House four camera modules, up to 42.5 mm long, in a drone's tilting head. From the middle of the tilt axis, 1.5 mm windows face forward at (x, z): 31 mm diameter at (0, 13), 14 at (-17, -16.5), 11 at (4, -17), 11 at (20, -15) and 7 at (20, -25). On the right the face of a 28 mm motor, its edge bevelled 0.6 mm, lies at x = 30.5, with four M2 screws on a 12 mm circle and a lead through its middle. On the left, at x = -31, a pivot has a 17.9 mm spigot, four M2 screws on 22.5 mm and a 2.5 mm stop pin 11.25 mm above the axis. Supporting arms begin at x = ±32. A plate closes the back at y = 16 with M2.5 screws at (±26.7, ±34.8). Cameras and driver shed 7.5 W, in rain. 100 a year.

The shell must line up two pivots, seal five windows and lead 7.5 W to the air. Milled 6061-T6 does all of it, and at 100 a year needs no mould.

It is 62 x 78 mm and 46 mm deep, which leaves 1 mm to each arm. It is hollowed from the back to 56 x 74 mm. The pocket's 13 mm corners suit a stout cutter and leave metal for the four M2.5 threads, 7 mm deep. Side walls are 3 mm, since the pivot's M2 threads and pin sit in one of them. Top and bottom are 2 mm.

Each window drops into a seat 1.8 mm deep and is glued on a ledge 1 mm wide. Round the largest, a hood stands 8 mm forward and shades the glass.

The motor's seat is 27.9 mm wide and 0.5 mm deep, with a 7 mm lead hole. The bevel leaves the motor only 27.8 mm wide at the seat's mouth, so it can sit at most 0.05 mm off the axis. A seat of 28.1 mm, to suit the motor's full width, would allow 0.15. The pivot's 18 mm bore also lets a screwdriver reach the motor's screws opposite. A 2 mm hole in the front vents the shell. Left open, it would let driven rain in to the cameras, so a stick-on PTFE vent membrane, 8 mm across, covers it from inside. It goes on before the cameras.

The model, in FreeCAD:

```python
"""Camera shell."""

import math
import FreeCAD as App
import Part
from FreeCAD import Vector

PITCH = {2: 0.4, 2.5: 0.45, 3: 0.5, 4: 0.7, 5: 0.8}
CLEAR = {2: 2.4, 2.5: 2.9, 3: 3.4, 4: 4.5}
HEAD_W = 62
HEAD_H = 78
HEAD_R = 7
HEAD_FRONT = -30
HEAD_BACK = 16
HEAD_ROOM = (56, 74)
HEAD_ROOM_R = 13
HEAD_FACE_T = 3
HEAD_SCREWS = [(x, z) for x in (-26.7, 26.7) for z in (-34.8, 34.8)]
BROW_D, BROW_H, HOOD_D, HOOD_H = 48, 2, 38, 8
WINDOWS = {"Zoom window": ((0, 13), 31), "Thermal window": ((-17, -16.5), 14), "Wide window": ((4, -17), 11),
           "Laser window": ((20, -15), 11), "Receiver window": ((20, -25), 7)}  # place, diameter
GLASS_T, VENT_AT, HEAD_EDGE_R = 1.5, (11.5, -25), 1.5
HEAD_THREAD = 7
LEAD_HOLE = 7
SMALL_MOTOR = (28, 12, 2, 16, 12)
PILOT_PLAY = 0.1
ROTOR_SEAT = 0.5
ROTOR_BEVEL = 0.6  # on the motor's edge, deeper than its seat
PIVOT_PCD, ACCESS_D = 22.5, 18
PITCH_PIN = (2.5, 10)
PITCH_PIN_AT = (0, PIVOT_PCD / 2)  # y, z

FRONT, BACK = Vector(0, -1, 0), Vector(0, 1, 0)
LEFT, RIGHT = Vector(-1, 0, 0), Vector(1, 0, 0)


def on_circle(diameter, count=4, start=45):
    angles = [math.radians(start + 360 * k / count) for k in range(count)]
    return [(diameter / 2 * math.cos(a), diameter / 2 * math.sin(a)) for a in angles]


def bore(d, depth, at, way):
    """A flat-bottomed hole from a point, running along way."""
    return Part.makeCylinder(d / 2, depth, at, way)


def tapped(d, depth, at, way):
    """A blind thread, with its core hole three pitches deeper."""
    return [bore(d, depth, at, way),
            bore(d - PITCH[d], depth + 3 * PITCH[d], at, way)]


def head_block(front, size=(HEAD_W, HEAD_H), radius=HEAD_R):
    """A block with rounded corners, from front to the head's back."""
    w, h = size
    block = Part.makeBox(w, HEAD_BACK - front, h, Vector(-w / 2, front, -h / 2))
    corners = [e for e in block.Edges if e.BoundBox.YLength > 1]
    return block.makeFillet(radius, corners)


def make_camera_shell():
    shell = head_block(HEAD_FRONT)
    shell = shell.makeFillet(HEAD_EDGE_R, [e for e in shell.Edges if e.CenterOfMass.y < HEAD_FRONT + 0.01])

    x, z = WINDOWS["Zoom window"][0]
    brow = Part.makeCylinder(BROW_D / 2, BROW_H, Vector(x, HEAD_FRONT, z), FRONT)
    hood = Part.makeCylinder(HOOD_D / 2, HOOD_H, Vector(x, HEAD_FRONT, z), FRONT)
    shell = shell.fuse(brow).fuse(hood).removeSplitter()
    shell = shell.cut(head_block(HEAD_FRONT + HEAD_FACE_T, HEAD_ROOM, HEAD_ROOM_R))

    holes = []
    for (x, z), d in WINDOWS.values():
        at = Vector(x, HEAD_FRONT - HOOD_H, z)
        holes.append(bore(d + 0.1, HOOD_H + GLASS_T + 0.3, at, BACK))
        holes.append(bore(d - 2, HOOD_H + HEAD_FACE_T, at, BACK))
    # the vent; an 8 mm membrane covers it inside
    holes.append(bore(2, 6, Vector(VENT_AT[0], HEAD_FRONT, VENT_AT[1]), BACK))
    for x, z in HEAD_SCREWS:
        holes += tapped(2.5, HEAD_THREAD, Vector(x, HEAD_BACK, z), FRONT)

    # the pitch motor's seat
    side = HEAD_W / 2
    holes.append(bore(SMALL_MOTOR[0] - 2 * (ROTOR_BEVEL - ROTOR_SEAT) + PILOT_PLAY, ROTOR_SEAT,
                      Vector(side, 0, 0), LEFT))  # its mouth centres the bevel
    holes.append(bore(LEAD_HOLE, 4, Vector(side, 0, 0), LEFT))
    for y, z in on_circle(SMALL_MOTOR[4]):
        holes.append(bore(CLEAR[2], 4, Vector(side, y, z), LEFT))

    # the pivot's seat
    holes.append(bore(ACCESS_D, 4, Vector(-side, 0, 0), RIGHT))
    for y, z in on_circle(PIVOT_PCD):
        holes.append(bore(2, 4, Vector(-side, y, z), RIGHT))
    holes.append(bore(PITCH_PIN[0] - 0.02, 4, Vector(-side, *PITCH_PIN_AT), RIGHT))

    return shell.cut(holes).removeSplitter()


result = make_camera_shell()
Part.show(result)
```
